Please design the body of an offset pipe wrench, with its grip; 6,000 a year, used overhead and in the wet. Datum: shank axis at the nut's bearing face, x toward the shank's tail, y toward the hand, z across.

- Jaw shank, 31 (y) by 17 mm (z): slides through, rocks 3° each way about x = -13.
- Guide spring: 1.3 mm strip, 7.6 mm wide at the pivot, on the shank's front edge; side strap to z = 11 at x = -44.5 to -32.5, its foot from -49.5 to -13; tongue bears at (-59, -20.7).
- Coil spring: 11 mm across, x = -38.5, y = 17.3 to 32.3.
- Nut: 44 by 25.4 mm, at least 5 mm float.
- Heel jaw, turned 7°: 6 mm pin at (-51.5, -49.5), seat 7.5 mm ahead of it, tang 9.7 mm thick with a 45° thrust ramp.

The hand pulls 900 N at (351, 186), square to a grip 22° off the shank. The nut presses with 20 kN, the shank's front edge with 13.5 kN.

Overhead use asks for low mass, so I choose A356 aluminium aged to T6. The rocking shank needs a passage that flares both ways, which only a core can form. At 6,000 a year that means gravity die casting round a sand core, parted in the middle plane with 2° of draft.

The grip is an I-beam with a 7 mm web. Behind the nut's lugs it carries 900 N × 305 mm / 5,200 mm³ = 53 MPa, well under the yield of about 185 MPa. The head is the harder place. The throat is crowned to R100 and its corners are R4.5 and R3.5 to keep cracks from starting; the nut's seat is crowned to R150 so that the nut can roll as the jaw rocks. I still expect slight local yielding round that seat at full load.

The passage stays as cast, with 0.6 mm of play on each side of the shank. A 14 mm slot between the lugs thins their root, which no feeder reaches. Heel seat, 10 mm slot and pin hole are machined.

The model, in FreeCAD:

```python
"""Handle, with x along the grip; HEAD turns the brief's frame, which has x along the shank, into this one."""

import math
import FreeCAD as App
import Part
from FreeCAD import Vector

Z = Vector(0, 0, 1)
HEAD_ANGLE = 22
HEEL_ANGLE = 7
HEAD = App.Placement(Vector(0, 0, 0), App.Rotation(Z, -HEAD_ANGLE))
HEEL = App.Placement(Vector(-51.5, -49.5, 0), App.Rotation(Z, HEEL_ANGLE))  # its origin is the pin
ROCK, PIVOT_X = 3, -13  # swing of the hook jaw each way, and the middle of the throat in which it rocks
CAST_DRAFT = 2
STOCK = 1
CAST_PLAY = 0.6
MAJOR = 31.75
ROOT_D = 26.2
SHANK_Y = 15.5
SHANK_Z = 8.5
SEAT_X, HEEL_FACE_X, HEEL_OUT, HEEL_IN = -7.5, -18.5, -16, 29.5
SLOT_X, SLOT_R, SLOT_Z = 9, 25, 5
RAMP_Y = 24  # where the slot's 45 degree ramp, which takes the jaw's thrust off the pin, meets the seat
PIN_D = 6
BEAM_Y, BACK_Y, WINDOW_Y, WAIST_X, EDGE_R = 41.2, 60.5, 20.5, 355, 3.5
BEAM = [(WAIST_X, 14, 400), (438.5, 20, 18)]
RECESS = [(26.5, 12, 11.5), (WAIST_X, 7.5, 400), (431.5, 12.5, 11.5)]
HANG_HOLE = [(396.5, 6, 6.5), (424.5, 9, 8)]
SHOULDER = [(-7, 61.5, 70), (-36, 48.5, 28)]
WINDOW_CORNER, LUG_ROOT = (42.5, WINDOW_Y, 6), (72.5, 23, 31)
LUG_SLOT, LUG_SLOT_Z = [(28, -10, 0), (78, -10, 0), (78, WINDOW_Y, 14), (28, WINDOW_Y, 14)], 7
WEB_Z, GUSSET_Z, END_Z, BODY_Z, LUG_Z, BAND_Z, SWELL_Z = 3.5, 7, 9.5, 15, 17.5, 17.5, 21
TAPER = [(-110, 0, 0), (450, 0, 0), (450, END_Z, 0), (65, BODY_Z, 1000), (-110, BODY_Z, 0)]  # x, z, radius
HOUSING = [(-62.5, -31, 12), (-58, -66.5, 4.5), (-35, -62, 4.5), (-25, -34.5, 30), (STOCK, -24.5, 4.5), (STOCK, 22.5, 3)]
LUGS = [(32, 22, 30), (30.5, -3.5, 4.5), (42, -0.5, 14), (55, 13, 12)]
GUSSET = [(5, -26, 0), (-39.5, -26, 8), (-36.5, -70, 0), (5, -70, 0)]
BAND = [(-70, 18, 0), (-70, -75, 0), (-38, -75, 0), (-42.5, -30, 70), (-33, 33.5, 7)]
SWELL = [(10, 19.5, 0), (-11.5, 19.5, 7), (-11.5, -19, 10), (10, -22, 0)]
LUG_PAD = [(22, 21, 0), (22, -12, 0), (40, -12, 0), (41, 21, 6)]
LEAF_T, LEAF_R, LIP_L, LIP_ANGLE = 1.3, 5.2, 3, 15
GUIDE_Y, PAD_Y = SHANK_Y + 0.1 + LEAF_T / 2, SHANK_Y + 0.5 + LEAF_T / 2
PAD_L = 15
STRAP_FROM, STRAP_TO, FOOT_FROM, FOOT_TO, TAPER_Y, STRAP_Z = -44.5, -32.5, -49.5, -13, 8.5, 11
TONGUE_X = -23
TONGUE_L = 36
TONGUE_ANGLE = math.radians(6)
TONGUE_Z = 6.5
SLIT_Z = 1.8
LIP = Vector(LIP_L * math.cos(math.radians(LIP_ANGLE)), LIP_L * math.sin(math.radians(LIP_ANGLE)), 0)
TONGUE_TIP = Vector(TONGUE_X - TONGUE_L * math.cos(TONGUE_ANGLE), -GUIDE_Y - TONGUE_L * math.sin(TONGUE_ANGLE), 0)
COIL_D = 11
COIL_L = 15
COIL_X, COIL_Y = (STRAP_FROM + STRAP_TO) / 2, PAD_Y + LEAF_T / 2
CORE_FROM, CORE_TO, CORE_END_Y, FLOOR_FROM, ROOF_FROM, THROAT_TO, THROAT_R = -85, 80, 23, -50.5, -20, -5.5, 100
FLOOR_Y, ROOF_Y, PAD_ROOM_Y = GUIDE_Y + LEAF_T / 2, SHANK_Y + 0.3, COIL_Y + LIP.y
PASSAGE_Z, PASSAGE_R, STRAP_PLAY, GROOVE_Y = SHANK_Z + CAST_PLAY, 2, 1.2, TONGUE_TIP.y - LEAF_T / 2
FLOOR_CORNER_R, ROOF_CORNER_R = 4.5, 3.5
STRAP_ROOM_Y, STRAP_ROOM_Z = FLOOR_Y - 0.3, STRAP_Z + 0.5
NUT_SEAT = [(12, -30, 0), (-1.1, -30, 0), (0.1, 15, 150), (-0.4, 24, 2.5), (12, 24, 0)]


def tan(angle):
    return math.tan(math.radians(angle))


def placed(place, rows):
    points = [place.multVec(Vector(x, y, 0)) for x, y, _ in rows]
    return [(p.x, p.y, row[2]) for p, row in zip(points, rows)]


def mirrored(rows, axis_y=0):
    return [(x, axis_y - y, r) for x, y, r in rows] + [(x, axis_y + y, r) for x, y, r in reversed(rows)]


def corners(rows):
    """Each corner with the directions of the sides before and after it, and its radius."""
    points = [Vector(x, y, 0) for x, y, _ in rows]
    sides = [(q - p).normalize() for p, q in zip(points, points[1:] + points[:1])]
    return list(zip(points, sides[-1:] + sides[:-1], sides, [row[2] for row in rows]))


def roundings(rows):
    """Start, middle, end, centre and radius of the arc at each corner."""
    arcs = []
    for p, a, b, r in corners(rows):
        half_turn = a.getAngle(b) / 2
        reach = r * math.tan(half_turn)
        inward = (b - a).normalize()
        center = p + inward * (r / math.cos(half_turn))
        arcs.append((p - a * reach, center - inward * r, p + b * reach, center, r))
    return arcs


def inset(rows, by):
    """The rows of an anticlockwise outline, moved inwards."""
    moved = []
    for p, a, b, r in corners(rows):
        turn = a.cross(b).z
        q = p + (b - a) * (by / turn)
        moved.append((q.x, q.y, r - math.copysign(by, turn) if r else 0))
    return moved


def outline(rows, z=0):
    """The face within a closed polyline with rounded corners."""
    up = Vector(0, 0, z)
    arcs = roundings(rows)
    last = arcs[-1][2]
    edges = []
    for start, middle, end, _, r in arcs:
        edges.append(Part.LineSegment(last + up, start + up).toShape())
        if r:
            edges.append(Part.Arc(start + up, middle + up, end + up).toShape())
        last = end
    return Part.Face(Part.Wire(edges))


def prism(rows, z0, z1):
    """A straight body from z0 to z1."""
    return outline(rows, z0).extrude(Vector(0, 0, z1 - z0))


def corner_wall(start, end, center, r, top_r, height):
    """The conical wall at a rounded corner."""
    u, v = start - center, end - center
    first = u if u.cross(v).z > 0 else v
    cone = Part.makeCone(r, top_r, height, Vector(0, 0, 0), Z, math.degrees(u.getAngle(v)))
    wall = [f for f in cone.Faces if isinstance(f.Surface, Part.Cone)][0]
    return wall.rotated(Vector(0, 0, 0), Z, math.degrees(math.atan2(first.y, first.x))).translated(center)


def boss(rows, z0, z1, taper, edge=0):
    """A drafted body that narrows from its outline at z0 to z1, where its edge is rounded."""
    height = abs(z1 - z0)
    up = Vector(0, 0, height)
    top_rows = inset(rows, height * tan(taper))
    faces = [outline(rows), outline(top_rows, height)]
    low, high = roundings(rows), roundings(top_rows)
    for i, (start, _, end, center, r) in enumerate(low):
        following = (i + 1) % len(low)
        side = [end, low[following][0], high[following][0] + up, high[i][2] + up, end]
        faces.append(Part.Face(Part.makePolygon(side)))
        if r:
            faces.append(corner_wall(start, end, center, r, high[i][4], height))
    shell = Part.Shell(faces)
    if shell.Volume < 0:
        shell.reverse()
    body = Part.Solid(shell)
    if edge:
        top = max(body.Faces, key=lambda f: f.CenterOfMass.z)
        body = body.makeFillet(edge, top.Edges)
    if z1 < z0:
        body = body.mirror(Vector(0, 0, 0), Z)
    return body.translated(Vector(0, 0, z0))


def flat_edges(body):
    """The edges round the top and the bottom of a straight body."""
    flats = [f for f in body.Faces if isinstance(f.Surface, Part.Plane) and abs(f.Surface.Axis.z) > 0.9999]
    return [e for f in flats for e in f.Edges]


def slab(rows, z0, z1, edge):
    """A straight body from z0 to z1, with its edges rounded at both."""
    body = prism(rows, z0, z1)
    return body.makeFillet(edge, flat_edges(body))


def middle_of(edge):
    return edge.valueAt((edge.FirstParameter + edge.LastParameter) / 2)


def rim(half):
    """The edges where the drafted wall of a half meets its side."""
    walls = [f for f in half.Faces if min(v.Z for v in f.Vertexes) < 1 < max(v.Z for v in f.Vertexes)]
    return [e for f in walls for e in f.Edges if min(v.Z for v in e.Vertexes) > 1]


def seam(half, *parts):
    """The edges where the parts of a half meet, above the parting."""
    old = Part.Compound([e for part in parts for e in part.Edges])

    def is_new(edge):
        middle = middle_of(edge)
        return middle.z > 1 and Part.Vertex(middle).distToShape(old)[0] > 1e-3

    return [e for e in half.Edges if is_new(e)]


def slot_outline(floor):
    """Of the slot for the tang: a floor that turns up into the ramp."""
    out = 2 * HEEL_OUT
    return [(SEAT_X, out, 0), (floor, out, 0), (floor, RAMP_Y + SEAT_X - floor, SLOT_R), (SEAT_X, RAMP_Y, 0)]


def handle_body():
    rows = [*SHOULDER, *placed(HEAD, HOUSING), WINDOW_CORNER, *placed(HEAD, LUGS), LUG_ROOT, *mirrored(BEAM, BEAM_Y)]
    body = prism(TAPER, -2 * BACK_Y, 2 * BACK_Y)
    body.Placement = App.Placement(Vector(0, 0, 0), App.Rotation(Vector(1, 0, 0), 90))
    for pad, top in (BAND, BAND_Z), (SWELL, SWELL_Z), (LUG_PAD, LUG_Z):
        body = body.fuse(boss(placed(HEAD, pad), BODY_Z, top, taper=42, edge=4))
    # Foot of each pad
    middles = [(e, middle_of(e)) for e in body.Edges]
    feet = [e for e, m in middles if -100 < m.x < 50 and abs(m.y) < BACK_Y and abs(m.z - BODY_Z) < 0.1]
    body = body.makeFillet(2, feet)
    body = body.common(boss(rows, 0, SWELL_Z + 1, CAST_DRAFT))
    body = body.makeFillet(EDGE_R, rim(body))
    for recess, floor in (placed(HEAD, GUSSET), GUSSET_Z), (mirrored(RECESS, BEAM_Y), WEB_Z):
        pocket = boss(recess, BODY_Z + 0.5, floor, taper=10, edge=3)
        hollowed = body.cut(pocket)
        body = hollowed.makeFillet(1.5, seam(hollowed, body, pocket))
    hole = boss(mirrored(HANG_HOLE, BEAM_Y), END_Z, 0, taper=3)
    pierced = body.cut(hole)
    body = pierced.makeFillet(1, seam(pierced, body, hole))
    return body.fuse(body.mirror(Vector(0, 0, 0), Z))


def flare(x, y, r=0):
    """The row at x of the wall that a face along the shank, at y, meets at full rock."""
    return x, y + math.copysign((x - PIVOT_X) * tan(ROCK), y), r


def strap_outline(play, top):
    """Of the recess for the guide spring's strap, with play on both sides; it widens toward the floor for the strap's foot."""
    mouth_side, nut_side = ([flare(strap, top, 2), (strap, play + TAPER_Y, 4), (foot, play - TAPER_Y, 4), (foot, -MAJOR, 0)]
                            for strap, foot in ((STRAP_FROM - play, FOOT_FROM - play), (STRAP_TO + play, FOOT_TO + play)))
    return mouth_side + nut_side[::-1]


def strap_recess():
    """The strap rocks in it but cannot follow the shank."""
    # Well rounded along the floor, where the cheek carries most
    section = mirrored([(0, STRAP_ROOM_Z, LEAF_R), (2 * MAJOR, STRAP_ROOM_Z, LEAF_R)])
    room = prism(section, CORE_FROM, -CORE_FROM)
    room.Placement = App.Placement(
        Vector(PIVOT_X, -STRAP_ROOM_Y, 0),
        App.Rotation(Vector(-tan(ROCK), 1, 0), Vector(0, 0, 1), Vector(1, tan(ROCK), 0), "ZXY"),
    )
    strap = prism(strap_outline(STRAP_PLAY, STRAP_ROOM_Y), 0, BODY_Z)
    recess = room.common(strap)
    return recess.makeFillet(1.5, seam(recess, room, strap))


def handle_core():
    floor, roof = ([flare(PIVOT_X, side * y, THROAT_R), flare(THROAT_TO, side * y), flare(THROAT_TO + LIP.x, side * (y + LIP.y)), (CORE_TO, side * CORE_END_Y, 0)]
                   for side, y in ((-1, FLOOR_Y), (1, ROOF_Y)))
    mouth = [flare(ROOF_FROM, ROOF_Y, 5), flare(COIL_X + PAD_L / 2 + 2 * LIP_L, PAD_ROOM_Y, 5), flare(CORE_FROM, PAD_ROOM_Y),
             flare(CORE_FROM, -FLOOR_Y - LIP.y), flare(FLOOR_FROM - LIP.x, -FLOOR_Y - LIP.y), flare(FLOOR_FROM, -FLOOR_Y)]
    groove = [(CORE_FROM, 0, 0), (CORE_FROM, GROOVE_Y, 0), (STRAP_TO, GROOVE_Y, 20), (PIVOT_X, -GUIDE_Y, 0), (PIVOT_X, 0, 0)]
    # Passage with a ramp at each end of the throat, and the slot between the lugs
    core = prism(floor + roof[::-1] + mouth, -PASSAGE_Z, PASSAGE_Z)
    # Its corners are well rounded where the throat carries the side force, and run out to tighter ones round the leaf spring
    for side, radius in (-1, FLOOR_CORNER_R), (1, ROOF_CORNER_R):
        core = core.makeFillet(radius, [e for e in flat_edges(core) if side * middle_of(e).y > SHANK_Y])
    core = core.fuse(slab([*mouth, flare(ROOF_FROM, -FLOOR_Y), *mirrored([(THROAT_TO, ROOT_D / 2, 0)])], -PASSAGE_Z, PASSAGE_Z, PASSAGE_R))
    # The nut's seat is crowned over the solid rear wall, so that the nut rolls there as the jaw rocks
    core = core.fuse(prism(NUT_SEAT, -SWELL_Z - STOCK, SWELL_Z + STOCK))
    # Groove for the tongue, open to the mouth
    core = core.fuse(slab(groove, -TONGUE_Z - 1, SLIT_Z + CAST_PLAY, 1))
    core = core.fuse(strap_recess())
    # Pocket for the coil spring
    pocket = Part.makeCylinder(COIL_D / 2 + CAST_PLAY, 2 * COIL_L, Vector(COIL_X, COIL_Y + COIL_L, 0), Vector(0, -1, 0))
    pocket = pocket.makeFillet(CAST_PLAY, [max(pocket.Edges, key=lambda e: e.CenterOfMass.y)])
    core = core.fuse(pocket).rotated(Vector(0, 0, 0), Z, -HEAD_ANGLE)
    # A narrower slot runs on between the lugs up to the beam's flange, so that their root freezes with it
    return core.fuse(slab(LUG_SLOT, -LUG_SLOT_Z, LUG_SLOT_Z, ROOF_CORNER_R))


heel = HEAD.multiply(HEEL)
gate = Part.makeBox(1000, 10, 100, Vector(-500, BACK_Y, -50))
seat = Part.makeBox(SEAT_X - HEEL_FACE_X, 2 * HEEL_IN, 2 * SWELL_Z, Vector(HEEL_FACE_X, -HEEL_IN, -SWELL_Z))
seat.Placement = heel
slot = prism(slot_outline(SLOT_X), -SLOT_Z, SLOT_Z)
slot.Placement = heel
pin = Part.makeCylinder(PIN_D / 2, 2 * (SWELL_Z + STOCK), heel.Base - Vector(0, 0, SWELL_Z + STOCK))

result = handle_body().cut(handle_core())
result = result.cut(gate)  # flat where the gate is cut off
result = result.cut(seat)  # seat of the heel jaw
result = result.cut(slot)  # slot for its tang
result = result.cut(pin).removeSplitter()
Part.show(result)
```
